A robot's shoulder turns from −43 to 183 degrees, but its encoder gives the same reading at angles 120 degrees apart, so a cam on the shaft must tell an inductive switch which of the two is true, even at rest. The cam fits a 25 mm shaft with a 5 mm key that stands 2 mm proud, in a 3 mm gap between a 38 mm pulley hub and a shim ring, which is picked to take up the end play under a retaining ring; at zero the key is a quarter turn from the switch, and it turns away from it as the angle grows. The switch is an M8 type with 2 mm range whose face is 33 mm from the axis. Left and right shoulders turn in mirrored senses, and 100 are needed a year.

Where two angles share a reading, the lower lies between −43 and 63 degrees and the upper between 77 and 183. A cam that covers the switch from 70 degrees upward separates every such pair, with 7 degrees to spare on each side. Its sector ends at 190, beyond the end of travel.

The switch senses steel best, so the cam is laser-cut from 3 mm mild steel, which also fills the gap on the shaft. The rim has a radius of 32 mm and passes 1 mm from the switch. That is half its range, because a 3 mm edge covers only part of an 8 mm face.

A 38 mm disc round the bore matches the pulley hub. Bore and keyway have 0.2 mm of play, so the cam slides on by hand.

It is flat, so turned over it serves the other shoulder. Zinc plating keeps rust off.

The part in build123d (millimetres):

```python
"""Home cam. The key, on +x, points down the hanging arm, a quarter turn from the switch. For the right shoulder it is turned over."""

from build123d import *

SLIP = 0.2
BEARINGS = {"6805": (25, 37, 7, 28.8), "6804": (20, 32, 7, 23.8), "6802": (15, 24, 5, 17.9), "686": (6, 13, 5, 8.2)}  # bore, outside, width, inner ring
KEY = 5
KEY_OVER = 2.3
HUB_D = 38
CAM_T = 3
CAM_R = 32
CAM_PITCH = (70, 190)


def block(x, y, z, mode=Mode.ADD):
    """A box between two values on each axis."""
    with Locations((sum(x) / 2, sum(y) / 2, sum(z) / 2)):
        Box(abs(x[1] - x[0]), abs(y[1] - y[0]), abs(z[1] - z[0]), mode=mode)


def hub_keyway(length, play=0.0):
    block((0, BEARINGS["6805"][0] / 2 + KEY_OVER + play), (-(KEY + play) / 2, (KEY + play) / 2), (0, length), Mode.SUBTRACT)


start, end = (pitch + 90 for pitch in CAM_PITCH)
with BuildPart() as cam:
    with BuildSketch() as outline:
        with BuildLine():
            rim = CenterArc((0, 0), CAM_R, start, end - start)
            Polyline(rim @ 1, (0, 0), rim @ 0)
        make_face()
        Circle(HUB_D / 2)
        Circle((BEARINGS["6805"][0] + SLIP) / 2, mode=Mode.SUBTRACT)
    extrude(amount=CAM_T)
    hub_keyway(CAM_T, SLIP)

result = cam.part
```
